Twelve buckets, open toward the axis, turn on a digging wheel. As they rise, soil would fall out through their inner side, so something fixed must close it until they reach the top. Datum is the wheel's axis; angles count from straight ahead, upward, with the boom level.

The inner edges of the buckets pass at a radius of 78 mm at the nearest. The closure has to reach from -80 degrees, near the bottom, to 100 degrees, just past the top. It is carried on one side only, by a flat stainless disc of 75.5 mm radius and 0.9 mm thickness. The disc is cut away at the top: its rim ends at 83 degrees. From that disc's face the turning carrier is 54 mm away at this radius; a rubber strip, bonded inside your part, will close what you leave there.

Soil weighs a few newtons, but a trapped stone can press with 128 N, the wheel's rated 10 N m at the buckets' inner edges. It slides on dry abrasive grit all day. Two a year.

A half cylinder follows the buckets at an even distance, so I roll one from a plain laser-cut strip. The sheet is 1.5 mm 304: it stands up to sliding grit better than aluminium and welds to the stainless disc.

The outer radius is 75.5 mm, level with the disc's rim. That leaves 2.5 mm to the nearest bucket edge, which has to cover the ring's error after welding and the bending of the wheel. The arc is 180 degrees, from -80 to 100, about 235 mm of strip.

It is 50 mm wide. Its free edge then stops about 4 mm short of the turning carrier, so metal never touches metal there, and the rubber strip has only a short gap to bridge. The ring has no holes or flanges: one edge is welded to the disc up to 83 degrees, where the disc's rim ends, and the curve itself stiffens the free one. The last 17 degrees, 22 mm, stand free on both edges.

The free corners set the sheet's thickness. In 1.2 mm sheet, a stone's 128 N on one gives 3 x 128 / 1.2² = 267 MPa, and 304 may yield from 205 MPa, so the corner could stay bent. In 1.5 mm it is 3 x 128 / 1.5² = 171 MPa. The extra 0.3 mm lies on the inside, so the gap to the buckets stays, and the rubber strip bonded there bends to suit.

The part in build123d (millimetres):

```python
"""Soil ring. The origin lies on its outer face at the -80 degree end, halfway across its width; the wheel's axis runs along y through z = 75.5. The ring is drawn turned back by 10 degrees, from -90 to 90."""

from build123d import *

T15 = 1.52  # in 1.21 a stone on a free corner could bend it for good
BUCKET_IN = 78.5
RING_GAP = 3  # from the main radius of the buckets' inner edges; their nearest corner leaves 2.5 for the welded ring's error and the wheel's bending
RING_R, RING_W, RING_FROM, RING_TO = BUCKET_IN - RING_GAP, 50, -80, 100


def strip(thickness, *run):
    """The section of bent sheet. Its outer face starts at the origin along x; run: lengths of flats, and bends (angle, inside radius), to the left if positive."""
    point, heading = Vector(0, 0), Vector(1, 0)
    with BuildSketch() as face:
        for step in run:
            left = heading.rotate(Axis.Z, 90)
            with BuildLine():
                if isinstance(step, tuple):
                    angle, radius = step
                    centre = point + left * (radius + thickness if angle > 0 else -radius)
                    arcs = [[centre + (p - centre).rotate(Axis.Z, angle * f) for f in (0, 0.5, 1)] for p in (point, point + left * thickness)]
                    ThreePointArc(*arcs[0])
                    Line(arcs[0][2], arcs[1][2])
                    ThreePointArc(*arcs[1][::-1])
                    Line(arcs[1][0], arcs[0][0])
                    point, heading = arcs[0][2], heading.rotate(Axis.Z, angle)
                else:
                    end = point + heading * step
                    Polyline(point, end, end + left * thickness, point + left * thickness, close=True)
                    point = end
            make_face()
    return face.sketch


with BuildPart() as shell:
    extrude(Plane.XZ * strip(T15, (RING_TO - RING_FROM, RING_R - T15)), RING_W / 2, both=True)

result = shell.part
```
